On top of a blower's welded housing, this part surrounds the outlet, 146 x 74 mm inside, and gives a foam collar a flat face to be glued to; the collar is 20 mm thick when free and is pressed to between 12 and 14 mm against a deck above, round an opening of the same size. The housing's rear plate is 2 mm thick and its front plate 1.5, both standing outside the 74 mm width and ending level with the rolled side walls under the flange. Behind the outlet's rear edge there are 16 mm to the case's back skin, of which the deck's turned-down flange takes 1 mm at this height, the air reaches 700 Pa, the blower moves a little on rubber buffers, and 800 a year are required.

The housing's bare sheet edges, 1 to 2 mm thick, would cut into a foam collar and leak. A flat frame over them gives the foam a seat 13 mm wide all round.

It is laser-cut from 2.0 mm DC01 steel, welded on and painted with the housing. The opening is 146 x 74 mm with square corners, the same as the outlet, so no edge stands in the air stream. Outside it measures 172 x 100 mm, with 3 mm corners.

The rim can't be much wider. At the back only 15 mm is free, and 13 mm leaves 2 mm for the blower to move on its buffers without touching the deck's flange.

The frame overhangs the housing's plates by no more than 11.5 mm, so flat sheet is stiff enough under the soft collar and no edge is folded.

The part in OpenSCAD (millimetres):

```openscad
// Outlet flange.

$fn = 96;

PLATE = 2;

SCROLL_SIDES = [206, 188, 170, 152];  // axis to the wrap: outlet side, bottom, far side, top
SCROLL_W = 74;
TONGUE_X = 60;
OUTLET = [SCROLL_SIDES[0] - TONGUE_X, SCROLL_W];
OUTLET_RIM = 13;
CORNER = 3;
eps = 0.01;

function grown(size, by) = [size[0] + 2 * by, size[1] + 2 * by];

module oblong(size, corner = 0) {
    offset(r = corner)
        square([size[0] - 2 * corner, size[1] - 2 * corner], center = true);
}

module blank(size, t, corner = 0) {
    linear_extrude(t)
        oblong(size, corner);
}

module opening(size, t) {
    translate([0, 0, -eps])
        linear_extrude(t + 2 * eps)
            square(size, center = true);
}

difference() {
    blank(grown(OUTLET, OUTLET_RIM), PLATE, CORNER);
    opening(OUTLET, PLATE);
}
```
